In a meter terminal, this part presses a copper wire onto a brass plate. The wire is 1.5 to 4 mm², so 1.4 to 2.3 mm in diameter, and is pushed in along y beside the screw. It must not squeeze out sideways, and the part must not turn with the screw.

Datum: centre of the plate's top face, z up.

- Plate: 10 mm in x, 12 mm in y, with straight sides down to z = -3.
- Floor of the surrounding plastic seat: z = -3. The seat is 13.6 mm in x and 12.6 mm in y, with walls up to z = -2.
- M5 screw on the axis, with a 10 mm spring washer under its head.

Tightening at 2 N m gives about 2,000 N. The brass plate carries the current, so this part need not. Indoor air; 100,000 a year.

A flat washer would let the wire escape and could spin with the screw. A square saddle with a lip down each side of the plate prevents both.

Since it need not conduct, it is steel DC01, 1 mm thick, stamped in a progressive die and zinc plated. The inner bend radius is 0.5 mm.

The lips are 11 mm apart inside, 0.5 mm clear of the plate on each side. That leaves (11 − 5) / 2 = 3.0 mm between screw and lip for a 2.3 mm wire. Outside, the saddle is 13 mm wide, with 0.3 mm to each wall of the seat.

Lip length has two limits. At 2.8 mm the lips would overlap the plate by 0.5 mm over the thickest wire if the saddle stayed level, and stay 0.2 mm off the seat's floor when there is no wire. But a single wire tips the saddle about the plate's far edge. With the wire against the screw, its middle is 8.7 mm from that edge and the lip is 10.5 mm from it, so the lip rises 2.3 × 10.5 / 8.7 = 2.8 mm. Its end is then about level with the plate's top: there is no overlap to spare, but no gap that lets the wire out either. That is the worst case: tipped so far, the other lip's end would swing in by 2.8 × 2.3 / 8.7 = 0.7 mm, and the plate is only 0.5 mm away. So that lip meets the plate's side first and, unless it bends, keeps the saddle flatter. Either way it stays down beside the plate and stops the saddle from turning. The saddle is 12 mm long, like the plate, and has a 5.3 mm hole.

The part in build123d (millimetres):

```python
"""Clamp washer. A square saddle. Its lips hang beside the terminal: they keep the wire in and the washer from turning.

Drawn a quarter turn about z from its place: the lips are at +y and -y here, and at +x and -x on the plate.
"""

from build123d import *

TERMINAL_W = 10
TERMINAL_L = 12
M5_CLEAR = 5.3
SADDLE_T, SADDLE_R, SADDLE_LIP = 1, 0.5, 2.8  # beside a single 4 mm2 wire the lip still reaches down to the terminal's top
SADDLE_W = TERMINAL_W + 2 * (SADDLE_R + SADDLE_T)

leg = [((SADDLE_W - SADDLE_T) / 2, z) for z in (SADDLE_T / 2, -SADDLE_LIP)]
with BuildPart() as saddle:
    with BuildSketch(Plane.YZ):
        with BuildLine():
            FilletPolyline(*[(-y, z) for y, z in reversed(leg)], *leg, radius=SADDLE_R + SADDLE_T / 2)
        trace(line_width=SADDLE_T)
    extrude(amount=TERMINAL_L / 2, both=True)
    Hole(M5_CLEAR / 2)

result = saddle.part
```
